A small walking toy needs 100,000 left tail halves a year. Each continues the trunk's skin behind a seam about 25 mm high and 13 mm wide on this side, and a child will lift the 175 g toy by it. From the middle of the trunk's opening, about 1.5 mm below the seam's middle, x rearward and y up, the seam leans 13° from upright with its top forward; the trunk wall there is 2.15 mm thick and has a half opening 13.2 mm long and 7.3 mm deep, with 3.6 mm corners, that closes round the tail from both sides. The right half meets this one on the mid-plane and has 1.9 mm holes at (4.6, 0.9) and (8.6, −4.5).

Lifting the toy puts only 1.7 N on the tail, so looks and clean moulding set the shape. It is ABS, drawn sideways from a two-plate mould, and droops to a blunt tip about 20 mm behind the seam.

The wall is 1.7 mm, but thins to 1.1 mm at the spigot's corners, which are round outside and square inside; 1.7 N hardly strains them. The hollow stops where the half width is down to 4.4 mm, because a core further in would be a thin spike. The short tip is solid, and the mould fills from there, so the thickest section is packed last.

A spigot passes the trunk's opening and ends in a flange 1.7 mm thick with a 1.7 mm overhang. The closing trunk traps it, without a screw. Two 1.7 mm pins, 1.3 mm long, line up the right half while the cement sets.

The part in CadQuery (millimetres):

```python
"""Tail left. X runs rearward, Y up and Z out to the left from the mid-plane. The middle of the trunk's opening is at (36, 54.5), not at the origin."""

import math
import cadquery as cq


def sin(degrees):
    return math.sin(math.radians(degrees))


def cos(degrees):
    return math.cos(math.radians(degrees))


def tan(degrees):
    return math.tan(math.radians(degrees))


WALL = 2.2  # head and trunk
THIN = 1.7  # neck, tail and legs
DRAFT = 1
RIB_DRAFT = 0.6
SHUT_DRAFT = 3
FLANK = 30  # ribs and bosses run out into the wall
BELOW = -2  # rooms run past the parting
FIT = 0.1  # between mouldings that sit in each other
PIN_D, PIN_L, PIN_BOSS_D = 1.7, 1.3, 3.6
TAIL_RIBS = [((31.6, 69.4), (37, 43), 13.6), ((35, 66.7), (40, 44.2), 11.8), ((39, 63.2), (42.8, 44.6), 9.8), ((43.2, 58.9), (45.2, 44.3), 7.8), ((46.8, 54.4), (47.4, 43.6), 6),
             ((49.8, 50), (49.4, 42.7), 4.4), ((52.4, 46.2), (51.4, 41.7), 3.1), ((54.4, 43.8), (53.2, 41), 2.1), ((55.1, 42.5), (54.4, 41.1), 1)]  # upper outline point, the lower one opposite, and the half width
TAIL_HOLLOW = 6  # ribs that the hollow runs through
TAIL_SEAM = cq.Location((36, 54.5, 0), (0, 0, 1), -77)
SEAM_GAP = 0.05
NECK_SEAM_WALL = 3
SPIGOT_L, SPIGOT_W, SPIGOT_R = 6.5, 7.2, 3.5  # half length, half width and corner
FLANGE_H = 1.7
FLANGE_T = 1.7
TAIL_PINS = [(40.6, 55.4), (44.6, 50)]


def pad(half, ys, bottom, top, draft=0, place=cq.Location()):
    """A rib, block or pocket along Z, half to each side in X and from ys[0] to ys[1] at its bottom."""
    return (
        cq.Workplane(cq.Plane(place))
        .workplane(offset=bottom)
        .center(0, sum(ys) / 2)
        .rect(2 * half, ys[1] - ys[0])
        .extrude(top - bottom, taper=draft)
    )


def limb(ribs, wall=0):
    """Half of a neck or tail, lofted through half ellipses. It starts just under the parting, which gives its rim draft."""
    sides = []
    for k, way in ((0, -1), (1, 1)):
        line = [cq.Vector(*rib[k], 0) for rib in ribs]
        runs = [(line[min(i + 1, len(line) - 1)] - line[max(i - 1, 0)]).normalized() for i in range(len(line))]
        sides.append([p + cq.Vector(-run.y, run.x, 0) * (way * wall) - cq.Vector(0, 0, 0.25) for p, run in zip(line, runs)])
    sections = []
    for a, b, (_, _, wide) in zip(*sides, ribs):
        points = [(a + b) * 0.5 + (a - b) * (0.5 * cos(t)) + cq.Vector(0, 0, (wide + 0.25 - 1.1 * wall) * sin(t)) for t in range(0, 181, 10)]
        arc = cq.Edge.makeSpline(points, parameters=list(range(19)))
        sections.append(cq.Wire.assembleEdges([arc, cq.Edge.makeLine(b, a)]))
    return cq.Workplane(obj=cq.Solid.makeLoft(sections))


def spigot_form(seam, ys, room=0, draft=SHUT_DRAFT):
    form = (
        pad(SPIGOT_L + room, ys, 0, SPIGOT_W + room, draft)
        .edges("|Y")
        .edges(">Z")
        .fillet(SPIGOT_R + room)
    )
    return cq.Workplane(obj=form.val().moved(seam))


# Ends the tail at its seam, with a spigot and flange that the trunk halves trap.
pin = cq.Solid.makeCone(PIN_D / 2, PIN_D / 2 - PIN_L * tan(SHUT_DRAFT), PIN_L, dir=cq.Vector(0, 0, -1))
body = (
    limb(TAIL_RIBS)
    .cut(pad(20, (-10, SEAM_GAP), 0, FLANK, -DRAFT, TAIL_SEAM))
    .union(spigot_form(TAIL_SEAM, (-WALL - FLANGE_T / 2, 1)))
    .union(spigot_form(TAIL_SEAM, (-WALL - FIT - FLANGE_T, -WALL - FIT), FLANGE_H, RIB_DRAFT))
    .cut(pad(100, (-200, 200), BELOW, 0))
    .union(cq.Workplane("XY").pushPoints(TAIL_PINS).eachpoint(lambda at: pin.moved(at)))
)

boss_l = FLANK / 2 - BELOW
boss = cq.Solid.makeCone(PIN_BOSS_D / 2, PIN_BOSS_D / 2 + boss_l * tan(RIB_DRAFT), boss_l, pnt=cq.Vector(0, 0, BELOW))
room = (
    limb(TAIL_RIBS[:TAIL_HOLLOW], THIN)
    .cut(pad(20, (-10, THIN), BELOW, FLANK, -DRAFT, TAIL_SEAM))
    .union(pad(SPIGOT_L - THIN, (-NECK_SEAM_WALL - 2 * FLANGE_T, 2 * THIN), BELOW, SPIGOT_W - THIN, SHUT_DRAFT, TAIL_SEAM))
    .cut(cq.Workplane("XY").pushPoints(TAIL_PINS).eachpoint(lambda at: boss.moved(at)))
)

result = body.cut(room)
```
